Distances run rearward from the shaft's tip.
- Job: takes torque from eight pins in a cycloidal gear stage to the user's wheel.
- Wheel: 38 h6 x 55, of which the collar covers the last 3, key 10 x 8 x 50 seated 5 deep, M8 x 18 thread in the end.
- Seal collar, bore 39.97, from 52 to 73; bearing 40 x 23 from 73 to 96; bearing 65 x 18 from 119 to 137.
- Pins Ø12.03 on Ø88, first at 22.5°, held between 139.7 and 155. Gear discs begin at 155.5.
- The motor shaft's tip bearing, Ø52 x 15, lies inside from 136 to 151 and must float 1.5 forward; that shaft ends at 132. A roller cage sweeps Ø60 behind 154.15.
- The casing leaves Ø120 round the pins.
- Loads: 283 N·m, 3.3 kN across at 27.5, 2.8 kN rearward.
- 2,000 a year; runs in grease behind a seal.

A flange of 112 mm on a 38 mm shaft decides the blank. Bar of that size, 155 long, weighs 12 kg for a part of about 2.4 kg, so the shaft is forged in 42CrMo4, then turned and ground.

The diameter rises from 38 through 40, 50, 65 and 74 to 112, so both bearings and the collar go on from the front. The outside seats are ground in one holding; the tip bearing's seat opens at the rear, so it is ground in a second, trued on the 65 seat.

The keyway leaves a 33 mm core, where peak torque gives 283,000 / 7,056 = 40 MPa.

The flange is 15.5 thick, with eight 12 mm bores; the pins press in by 0.03 and keep 6 mm of metal outside them. The tip bearing's seat is 52.02 and 16.5 long, so its ring slides and passes no thrust to the motor. A mouth of Ø66, 3 deep, clears the sweeping cage, and a Ø42 room ahead of the seat clears the motor shaft's end.

CAD program (build123d, mm):

```python
"""Output shaft. Its tip is at z = 0 and z points forward, so the brief's distances are negative here; each Y_ value is a place along z."""

import math
from build123d import *

GASKET_T = 0.3
RING_W = 35.4
Y_CASING = -152  # joint face of the casing
Y_GEAR = Y_CASING - GASKET_T - RING_W / 2  # middle of the gear stage
LEAD = 0.5  # lead-in chamfers
SEAT = 0.01  # k5 under a bearing
KEYWAY_UNDER = 0.03  # P9 for an h9 key
TIP_SEAT_D = 52.02
TAP_DRILL = {3: 2.5, 4: 3.3, 5: 4.2, 6: 5, 8: 6.8, 10: 8.5}
OUTER_BEARING = (40, 90, 23)  # 6308: bore, outside, width
INNER_BEARING = (65, 100, 18)  # 6013
TIP_BEARING = (20, 52, 15)  # 6304
DISC_T = 13
DISC_GAP = 3
OUTPUT_PINS, OUTPUT_CIRCLE_R = 8, 44
OUTPUT_PIN_D = 12
ECCENTRIC_L = 32
ECCENTRIC_SPACER_T = 3
OUTER_BEARING_Z, INNER_BEARING_Z = 56, 15
SHAFT_D, SHAFT_L = 38, 55  # 38 h6 x 55
OUTPUT_KEY = (10, 8, 50, 5, 3.3)  # JIS B 1301, as DIN 6885
END_HOLE = (8, 18, 22)  # thread, tapped depth, drilled depth
SHAFT_WAIST_D, SHAFT_SHOULDER_D, OUTPUT_FLANGE_D = 50, 74, 112
Y_OUTER_BEARING = Y_CASING + OUTER_BEARING_Z
Y_INNER_BEARING = Y_CASING + INNER_BEARING_Z
Y_FLANGE_BACK = Y_INNER_BEARING - 2.5
Y_FLANGE_FACE = Y_GEAR + DISC_GAP / 2 + DISC_T + 0.5  # the discs keep their end play under the full thrust
Y_TIP_BEARING = Y_GEAR + ECCENTRIC_L / 2 + ECCENTRIC_SPACER_T
TIP_FLOAT = 1.5
Y_TIP_SHOULDER = Y_TIP_BEARING + TIP_BEARING[2] + TIP_FLOAT
OUTPUT_STEPS = [(SHAFT_D, -SHAFT_L), (OUTER_BEARING[0] + SEAT, Y_OUTER_BEARING), (SHAFT_WAIST_D, Y_INNER_BEARING + INNER_BEARING[2]), (INNER_BEARING[0] + SEAT, Y_INNER_BEARING),
                (SHAFT_SHOULDER_D, Y_FLANGE_BACK), (OUTPUT_FLANGE_D, Y_FLANGE_FACE)]  # diameter, and where it ends
OUTPUT_BORE = [(33, Y_FLANGE_FACE), (33, Y_TIP_BEARING - 1), (TIP_BEARING[1] / 2 + 1, Y_TIP_BEARING - 1), (TIP_SEAT_D / 2, Y_TIP_BEARING), (TIP_SEAT_D / 2, Y_TIP_SHOULDER),
               (21, Y_TIP_SHOULDER), (21, Y_TIP_SHOULDER + 5), (0, Y_TIP_SHOULDER + 5)]


def polar(radius, angles):
    return [(radius * math.cos(math.radians(a)), radius * math.sin(math.radians(a))) for a in angles]


def circle_of(count, start=0):
    return [start + 360 * k / count for k in range(count)]


def outline(points, plane=Plane.XY):
    """A closed outline on a plane, with its corners rounded."""
    if sum(a[0] * b[1] - a[1] * b[0] for a, b in zip(points, points[1:] + points[:1])) < 0:
        points = points[::-1]
    with BuildSketch(plane) as sketch:
        Polygon(*[p[:2] for p in points], align=None)
        for radius in {p[2] for p in points if len(p) > 2}:
            fillet([sketch.vertices().sort_by_distance((*p[:2], 0))[0] for p in points if p[2:] == (radius,)], radius)
    return sketch.sketch


def section(points):
    return outline(points, Plane.XZ)


def stepped(steps, edge=LEAD):
    """The turned outline of a shaft from z = 0 rearward; each outside corner is chamfered."""
    points, start, before = [], 0, 0
    for (d, end), after in zip(steps, [s[0] for s in steps[1:]] + [0]):
        r = d / 2
        rise, fall = [step if step < edge + 0.55 else edge for step in ((d - before) / 2, (d - after) / 2)]
        points += [(r - rise, start), (r, start - rise)] if rise > 0 else [(r, start)]
        points += [(r, end + fall), (r - fall, end)] if fall > 0 else [(r, end)]
        start, before = end, d
    return [p for p, q in zip(points, [None] + points) if q is None or math.dist(p, q) > 1e-6]


def from_front(points, z):
    return Locations(*[(*p, z) for p in points])


class Drilled(BasePartObject):
    """A hole down from each place, with the drill's point; thread is the major diameter and depth of its tapped part."""

    def __init__(self, d, depth, thread=None):
        mouth = [(thread[0] / 2, 0), (thread[0] / 2, -thread[1]), (d / 2, -thread[1])] if thread else [(d / 2, 0)]
        with BuildPart(mode=Mode.PRIVATE) as hole:
            revolve(section([(0, 0), *mouth, (d / 2, -depth), (0, -depth - 0.3 * d)]), Axis.Z)
        super().__init__(hole.part, mode=Mode.SUBTRACT)


class Tapped(Drilled):
    def __init__(self, d, tapped, drilled):
        super().__init__(TAP_DRILL[d], drilled, (d, tapped))


class Bored(BasePartObject):
    """A flat-bottomed hole down from each place; it also clears what stands above."""

    def __init__(self, d, depth, above=0):
        super().__init__(Solid.make_cylinder(d / 2, depth + above, Plane.XY.offset(-depth)), mode=Mode.SUBTRACT)


OUTPUT_PIN_SPOTS = polar(OUTPUT_CIRCLE_R, circle_of(OUTPUT_PINS, 180 / OUTPUT_PINS))

width, _, length, depth, _ = OUTPUT_KEY
with BuildPart() as shaft:
    revolve(section([(0, 0), *stepped(OUTPUT_STEPS, 1), *OUTPUT_BORE]), Axis.Z)
    Tapped(*END_HOLE)
    with from_front(OUTPUT_PIN_SPOTS, Y_FLANGE_BACK):
        Bored(OUTPUT_PIN_D, Y_FLANGE_BACK - Y_FLANGE_FACE)
    with BuildSketch(Plane.XZ.offset(depth - SHAFT_D / 2)):
        SlotOverall(2 * length, width - KEYWAY_UNDER, rotation=90)
    extrude(amount=-depth, mode=Mode.SUBTRACT)

result = shaft.part
```
